Design the blade for the clockwise propellers of a heavy drone, as seen from above. Two blades make a propeller 762 mm across with about 11 inches of pitch. Datum: the blade's vertical pivot, 37 mm from the rotor's axis; x towards the tip.

1. Turn on the pivot through a knurled brass bush, 16 mm outside and 9 mm high, which cannot come loose.
2. Swing 95° each way for stowing. The hub's middle block, 18 mm wide, ends 14 mm inward of the pivot.
3. Run between two washers 9 mm apart. The upper one is a wave spring, which takes up the play.
4. Give 45 N of lift at 3,500 rpm and 78 N at 4,600 rpm, where the blade pulls outward with about 2.3 kN.
5. Match its partner within 0.2 g.
6. Resist sun and crop chemicals. 1,200 a year.

At 1,200 a year, alike to a fraction of a gram, the blade is injection moulded. Glass-filled nylon, PA6-GF30, gives it strength, and moulding round the bush locks the bush in. The grade must be black and UV-stabilised, because plain nylon turns brittle in the sun. Nylon stands diluted crop sprays, but strong acids attack it.

The root is a disc of 13.5 mm radius, which turns 0.5 mm clear of the hub's block. The neck beyond it is 8.4 mm thick and about 26 mm wide, because pull and lift bending meet there. So thick a solid would mould with voids. Four slots from below, about 1.2 mm wide, part it into five ribs along the pull and leave a 3.6 mm skin on top.

The blade then widens to 63 mm and narrows to the tip, 344 mm from the pivot. Its angle falls from about 18° at x 90 to 7° at x 305, which follows the pitch. The trailing edge keeps about 0.9 mm so that the mould fills. Neck strength is to be proved by a spin test.

The part in CadQuery (millimetres):

```python
"""Right blade. Turns clockwise."""

import math
import cadquery as cq

ROOT_R = 13.5
ROOT_T = 9
ROOT_BUSH = 16
BLADE = [(2, 13.15, -13.15, 0, 0, 8.6, 0), (8, 13.15, -13.15, 0, 0, 8.6, 0), (14, 13.15, -13.15, 0, 0, 8.6, 0), (24, 13.2, -14, 0.3, -0.8, 8.1, 0.2),
         (38, 14, -20, 1.5, -4.5, 6.7, 0.65), (58, 17, -33, 3, -12, 4.8, 1),
         (90, 20, -43, 4, -17, 4.5, 1), (130, 20, -42, 4, -14, 4.3, 1), (190, 17, -33, 4, -7, 3.8, 1), (255, 14, -23, 4, -2, 3, 1),
         (305, 11, -16, 4, 0.5, 2.4, 1), (328, 8.5, -12.5, 4, 1.4, 2, 1), (339, 5.5, -9.5, 3.8, 2, 1.7, 1), (344, 1, -5, 3.3, 2.6, 1.4, 1)]
TRAILING_LAND = 0.9
RIB_SLOTS, RIB_SLOT, RIB_SKIN = [(2.7, 9, 54), (8.2, 5, 46)], 1.1, 3.6  # under the neck, to each side: off centre, from, to


def blade_camber(row, hand, along):
    """A point of the mean line, so far from the leading edge to the trailing one."""
    x, nose_y, tail_y, nose_z, tail_z, _, foil = row
    camber = foil * 0.12 * (nose_y - tail_y) * along * (1 - along)
    return cq.Vector(x, hand * (nose_y + (tail_y - nose_y) * along), nose_z + (tail_z - nose_z) * along + camber)


def blade_section(row, hand):
    thick, foil = row[-2:]

    def point(along, way):
        flat = (1 - abs(2 * along - 1) ** 3) ** (1 / 3)
        wing = 2.6 * math.sqrt(along) * (1 - along)
        land = TRAILING_LAND / 2 * math.sqrt(along)
        half = land + (thick - TRAILING_LAND) / 2 * (foil * wing + (1 - foil) * flat)
        return blade_camber(row, hand, along) + cq.Vector(0, 0, way * half)

    stations = [(1 - math.cos(math.pi * k / 9)) / 2 for k in range(10)]
    points = [point(s, 1) for s in stations[:0:-1]] + [point(s, -1) for s in stations]
    return cq.Wire.assembleEdges([
        cq.Edge.makeSpline(points, parameters=list(range(len(points)))),
        cq.Edge.makeLine(points[-1], points[0]),
    ])


def blade_loft(hand):
    return cq.Workplane(obj=cq.Solid.makeLoft([blade_section(row, hand) for row in BLADE]))


def rib_slots(blade):
    """They part the neck into five ribs of its full depth, which run along the pull and mould without voids."""
    slots = cq.Workplane("XY", origin=(0, 0, ROOT_T / 2))
    for y, start, end in RIB_SLOTS:
        slots = (
            slots.pushPoints([((start + end) / 2, s * y) for s in (-1, 1)])
            .slot2D(end - start, RIB_SLOT)
            .extrude(-2 * ROOT_T, taper=-0.5)
        )
    return slots.intersect(blade.translate((0, 0, -RIB_SKIN)))


hand = -1
blade = blade_loft(hand)

result = (
    cq.Workplane("XY")
    .circle(ROOT_R)
    .extrude(ROOT_T / 2, both=True, taper=1)
    .union(blade)
    .moveTo(0, 0)
    .circle(ROOT_BUSH / 2)
    .cutThruAll()
    .cut(rib_slots(blade))
)
```
